Along each half of a greenhouse spray boom runs a water pipe that feeds 13 mist nozzles. Measured from the boom's middle, the pipe is cemented into a d25 valve socket whose mouth is at 145 mm and which is 19 mm deep. The nozzles clamp round the pipe from 200 mm on, every 300 mm, and each seals with a spigot in a 10 mm port on the underside. Snap rings for 25 mm pipe carry it about every 300 mm and let it slide. A cap with a 19 mm socket closes the outer end and stands 16 mm beyond the pipe; the boom's beam ends at 3,900 mm. Pressure reaches 6 bar, flow 7.8 L/min, with fertiliser in the water. 600 a year.

The sockets and clamps call for d25 pressure pipe, so the choices left are wall, length and holes. PVC cements into the valve and stands fertiliser. With a 1.9 mm wall, 6 bar gives a hoop stress of 0.6 × 23.1 / (2 × 1.9) = 3.6 MPa, low for this pipe. In the 21.2 mm bore the water moves at under 0.4 m/s, so the last nozzle gets nearly the same pressure as the first.

The pipe starts at the bottom of the valve socket, 126 mm from the middle, and ends at 3,860 mm. That makes it 3,734 mm long. The cap then ends 24 mm inside the beam, and a 30 degree rise lengthens the pipe by about 8 mm, so it can grow outward freely.

Thirteen 10 mm ports go through the lower wall only, the first 74 mm from the inner end. They are drilled in a jig, because all must face the same way for the nozzles to hang straight.

CAD program (CadQuery, mm):

```python
"""Rear pipe. Z runs outward from its inner end, 126 mm from the boom's middle; -Y is down."""

import cadquery as cq

PIPE_D = 25
PIPE_WALL = 1.9
SOCKETS = {20: 16, 25: 19, 32: 22}  # depths of solvent sockets, ISO 727
SOCKET = SOCKETS[PIPE_D]
FITTING = 33
SHORT_GAP = 30
REAR_VALVE_LENGTH = 82
NOZZLE_PITCH = 300
NOZZLE_FIRST = 200
NOZZLE_PORT = 10
NOZZLES_A_SIDE = 13
PIPE_END = 3860
NOZZLE_X = [NOZZLE_FIRST + k * NOZZLE_PITCH for k in range(NOZZLES_A_SIDE)]
REAR_START = FITTING + SHORT_GAP + REAR_VALVE_LENGTH - SOCKET

pipe = (
    cq.Workplane("XY")
    .circle(PIPE_D / 2)
    .circle(PIPE_D / 2 - PIPE_WALL)
    .extrude(PIPE_END - REAR_START)
)

ports = (
    cq.Workplane("XZ")
    .pushPoints([(0, x - REAR_START) for x in NOZZLE_X])
    .circle(NOZZLE_PORT / 2)
    .extrude(PIPE_D)
)

result = pipe.cut(ports)
```
